These sheets make up the 70 mm stator stack of an eight-pole servo motor that turns at up to 4,500 rpm; 560,000 are needed a year. Angles are taken about the shaft's axis.

- Rotor: 78.6 mm across. The running gap should be 0.6 to 0.8 mm.
- Housing: bore 136 mm, aluminium, shrunk on. It must still grip at about 120 °C.
- Twelve coils, one at every 30 degrees from 0. The core of each carries up to 1.2 mWb. They are wound in place by a needle that needs a 2.8 mm lane.
- Each slot is lined with 0.25 mm card, which bends to an inside radius of 0.5 mm and needs 0.05 mm of play to the wall.
- The insulators on the end faces have three 3 mm pegs, 63.5 mm from the axis at 0, 120 and 240 degrees. Moulding shrinkage may shift each peg radially by 0.35 mm.
- A 6 mm pin at 90 degrees reaches in to 66.1 mm from the axis and stops the stack from turning.

Half a million sheets a year pay for a progressive die. Strip of 0.5 mm M400-50A gives 140 sheets a stack. Thinner sheet would lose less at the 300 Hz of top speed, but means more strokes and dearer strip.

The bore is 80 mm, for a gap of 0.7. The teeth are 11 mm wide, so 1.2 mWb over 11 x 70 mm is 1.56 T. Behind the slots 6.5 mm of yoke remains. Neighbouring teeth are 120 degrees apart in phase, so the yoke carries up to 1/√3 of a tooth's flux: 0.69 mWb over 6.5 x 70 mm is 1.5 T, still just below the teeth. The slot mouths are 3 mm, just enough for the needle.

The outside is 136.2 mm, ground on the bonded stack, for 0.2 mm of interference. The peg holes are radial slots of 3.7 x 3.1 mm: they centre the insulator and still let each peg shift by 0.35 mm. A groove 6.1 mm wide, down to a radius of 66 mm, takes the pin.

The part in CadQuery (millimetres):

```python
"""Stator lamination."""

import math
import cadquery as cq


def polar(radius, angle):
    return radius * math.cos(math.radians(angle)), radius * math.sin(math.radians(angle))


def swung(points, angle):
    c, s = polar(1, angle)
    return [(x * c - y * s, x * s + y * c) for x, y in points]


def mirrored(half):
    """The whole of an outline that is symmetric about X, from its half below the axis."""
    return half + [(x, -y) for x, y in reversed(half) if y]


def lean(height, angle):
    return abs(height) * math.tan(math.radians(angle))


STACK_BORE = 136
SLOTS = 12
LAMINATION_T = 0.5
STATOR_D, STATOR_BORE = STACK_BORE + 0.2, 80  # shrink fit in an H6 bore: the housing goes on at 200 C, and at its loosest keeps its grip up to 120 C
STATOR_PIN = (6, 8)
STATOR_GROOVE_R = 66
TOOTH_W, TIP_BACK, YOKE, SLOT_MOUTH = 11, 42, 59.5, 3
LINER_T, LINER_BEND, LINER_PLAY = 0.25, 0.5, 0.05
LINED = LINER_T + LINER_PLAY
PEG_R = 63.5
PEG_COUNT = 3
PEG_SLOT = (3.7, 3.1)
HALF_PITCH = 180 / SLOTS
TIP_EDGE = lean(TIP_BACK, HALF_PITCH) - SLOT_MOUTH / 2 / math.cos(math.radians(HALF_PITCH))


def off_tooth(*points):
    """Points that are given about a tooth, as they lie about the slot beside it."""
    return swung(points, -HALF_PITCH)


SLOT_WALL = [*off_tooth((TIP_BACK, TOOTH_W / 2), (YOKE, TOOTH_W / 2)), (YOKE / math.cos(math.radians(HALF_PITCH)), 0)]
SLOT = mirrored([(STATOR_BORE / 2 - 2, -SLOT_MOUTH / 2), *off_tooth((TIP_BACK, TIP_EDGE)), *SLOT_WALL])  # about +X


def in_mouth(edge):
    centre = edge.Center()
    return abs(centre.y) < SLOT_MOUTH and centre.x < TIP_BACK + 3


slot = (
    cq.Workplane("XY")
    .polyline(SLOT)
    .close()
    .extrude(LAMINATION_T)
    .edges("|Z")
    .filter(in_mouth)
    .fillet(0.3)
    .edges("|Z")
    .filter(lambda e: not in_mouth(e))
    .fillet(LINER_BEND + LINED)
)

groove = (
    cq.Workplane("XY", origin=(0, STATOR_GROOVE_R, 0))
    .box(STATOR_PIN[0] + 0.1, STACK_BORE / 2 + 0.8 - STATOR_GROOVE_R, LAMINATION_T, centered=(True, False, False))
    .edges("|Z and <Y")
    .fillet(0.3)
)

pegs = (
    cq.Workplane("XY")
    .polarArray(PEG_R, 0, 360, PEG_COUNT)
    .slot2D(*PEG_SLOT)
    .extrude(LAMINATION_T)
)

part = cq.Workplane("XY").circle(STATOR_D / 2).circle(STATOR_BORE / 2).extrude(LAMINATION_T)
for i in range(SLOTS):
    part = part.cut(slot.rotate((0, 0, 0), (0, 0, 1), (2 * i + 1) * HALF_PITCH))

result = part.cut(groove).cut(pegs)
```
